Please lay out the shelf for a robot's controller and sensor board; 500 a year. Datum: the lift's axis at floor level; x across, y rearward, z up, in mm.

It rests on four pillars at z 170, at x −216 and 0, y −350 and −468, with M5 screws. The controller (0.5 kg) has M3 holes 80 x 130 apart around (−158, −415); the board has M3 spacers 74 x 106 apart around (−56, −415).

Two M12 proximity switches, held at x −232, point along −x at (y −238, z 156) and (y −302, z 156), and need about 3 mm of adjustment along y. Cables crossing to the moving lift must be tied at (−175, −300), and those to the lift's motor, which is fixed under the shelf, at (34, −300).

Keep clear of a scanner ahead of y −478 from x −66 to 14, and of a caster's mount below z 150 ahead of y −356, at the −x edge.

One sheet can hold all of it if it has a single bend. I take 3 mm DC01, laser-cut, with one flange bent down along the −x edge, then tapped and zinc plated. Three millimetres give an M3 thread six turns, so controller and spacers need no nuts.

The flange stiffens the edge and also carries the switches: it runs back beyond the shelf as an arm 26 mm high, to y −222. Its two slots let each switch slide 3 mm either way before its nuts are tightened.

Two fingers, 20 mm wide, reach back from the shelf and turn sideways at y −300. A cable tie goes round each: one holds the cables just before their free loop to the lift, the other holds the motor's cables before they drop to it. A notch at the front clears the scanner, and the flange is cut back to z 150 over the caster.

CAD program (CadQuery, mm):

```python
"""Shelf."""

import math
import cadquery as cq

PIN_SEAT = 22
PIVOT_Z = 95
LEVER_Y = (-270, 95)
LIFT_ARM = 90
TIE_ARM = 65
LINK = 85
SWITCH_BEYOND, SWITCH_SLOT = PIN_SEAT / 2 - 1, 6  # a lift switch sees the edge of a tie pin arrive at the end of the stroke, and is set in its slot
LUG_OFFSET, LUG_Z = 87.5, 150
SHEET = 3
SHELF_Z = 170
SHELF_X, SHELF_Y, SHELF_PILLARS, SHELF_NOTCH = (-232, 14), (-492, -338), [(x, y) for x in (-216, 0) for y in (-350, -468)], (-66, -478)
FINGER = 20
FINGER_Y = -300
FINGER_X = (-215, -6)
FINGER_LENGTH = 55
SWITCH_FLANGE_Y, SWITCH_FLANGE_Z, SWITCH_ARM_TOP, SWITCH_HOLE, SHELF_SKIRT = -222, 140, 166, 12.4, (-356, 150)
CONTROLLER_AT, CONTROLLER, CONTROLLER_EARS = (-158, -415), (96, 116, 32), 130
BOARD_AT = (-56, -415)
BOARD_HOLES = (74, 106)
FREE = {3: 3.4, 4: 4.5, 5: 5.5, 6: 6.6, 8: 9, 10: 11}


def sin(angle):
    return math.sin(math.radians(angle))


def cos(angle):
    return math.cos(math.radians(angle))


def polar(radius, angle, about=(0, 0)):
    return about[0] + radius * cos(angle), about[1] + radius * sin(angle)


def bearing(a, b):
    """The direction from a to b, in degrees."""
    return math.degrees(math.atan2(b[1] - a[1], b[0] - a[0]))


def swing(pivot, arm, far, link, side):
    """The angle of an arm whose tip is tied to a far point by a link."""
    span = math.dist(pivot, far)
    return bearing(pivot, far) + side * math.degrees(math.acos((arm**2 + span**2 - link**2) / (2 * arm * span)))


def corners_of(size, about=(0, 0)):
    return [(about[0] + i * size[0] / 2, about[1] + j * size[1] / 2) for i, j in ((-1, -1), (1, -1), (1, 1), (-1, 1))]


LEVER_ANGLE = swing((0, PIVOT_Z), LIFT_ARM, (LUG_OFFSET, LUG_Z), LINK, -1)
LEVERS = [(y, PIVOT_Z) for y in LEVER_Y]
TIES = [polar(TIE_ARM, LEVER_ANGLE + 90, p) for p in LEVERS]
LIFT_SWITCHES = [(LEVER_Y[0] + way * (TIES[0][0] - LEVER_Y[0] + SWITCH_BEYOND), TIES[0][1]) for way in (1, -1)]  # lowered and raised


def block(x0, x1, y0, y1, z0, z1):
    return cq.Workplane("XY", origin=(x0, y0, z0)).box(x1 - x0, y1 - y0, z1 - z0, centered=False)


CONTROLLER_PLACES = corners_of((CONTROLLER[0] - 16, CONTROLLER_EARS), CONTROLLER_AT)
BOARD_PLACES = corners_of(BOARD_HOLES, BOARD_AT)
SHELF_HOLES = [(SHELF_PILLARS, FREE[5]), (CONTROLLER_PLACES + BOARD_PLACES, 3)]
SCANNER_ROOM = (SHELF_NOTCH[0], SHELF_X[1], SHELF_Y[0], SHELF_NOTCH[1])
SHELF_TOP = SHELF_Z + SHEET

# a bent sheet; the inside radius is one thickness
part = (
    cq.Workplane("XZ", origin=(0, SHELF_Y[0], 0))
    .moveTo(SHELF_X[1], SHELF_Z)
    .lineTo(SHELF_X[0] + 2 * SHEET, SHELF_Z)
    .tangentArcPoint((SHELF_X[0] + SHEET, SHELF_Z - SHEET), relative=False)
    .lineTo(SHELF_X[0] + SHEET, SWITCH_FLANGE_Z)
    .lineTo(SHELF_X[0], SWITCH_FLANGE_Z)
    .lineTo(SHELF_X[0], SHELF_TOP - 2 * SHEET)
    .tangentArcPoint((SHELF_X[0] + 2 * SHEET, SHELF_TOP), relative=False)
    .lineTo(SHELF_X[1], SHELF_TOP)
    .close()
    .extrude(-(SHELF_Y[1] - SHELF_Y[0]))
)

# its flange reaches back to carry the lift switches
flange = block(SHELF_X[0], SHELF_X[0] + SHEET, SHELF_Y[1], SWITCH_FLANGE_Y, SWITCH_FLANGE_Z, SWITCH_ARM_TOP)
slots = (
    cq.Workplane("YZ", origin=(SHELF_X[0], 0, 0))
    .pushPoints(LIFT_SWITCHES)
    .slot2D(SWITCH_SLOT + SWITCH_HOLE, SWITCH_HOLE)
    .extrude(SHEET)
)
part = part.union(flange.cut(slots))

for x in FINGER_X:
    finger = block(x, x + FINGER, SHELF_Y[1], FINGER_Y, SHELF_Z, SHELF_TOP)
    tip = block(x, x + FINGER_LENGTH, FINGER_Y - FINGER / 2, FINGER_Y + FINGER / 2, SHELF_Z, SHELF_TOP).edges("|Z").fillet(3)
    part = part.union(finger.union(tip))

part = part.cut(block(*SCANNER_ROOM, SHELF_Z, SHELF_TOP))
part = part.cut(block(SHELF_X[0], SHELF_X[0] + SHEET, SHELF_Y[0], SHELF_SKIRT[0], 0, SHELF_SKIRT[1]))  # room for the caster

for places, diameter in SHELF_HOLES:
    part = part.cut(cq.Workplane("XY", origin=(0, 0, SHELF_Z)).pushPoints(places).circle(diameter / 2).extrude(SHEET))

result = part
```
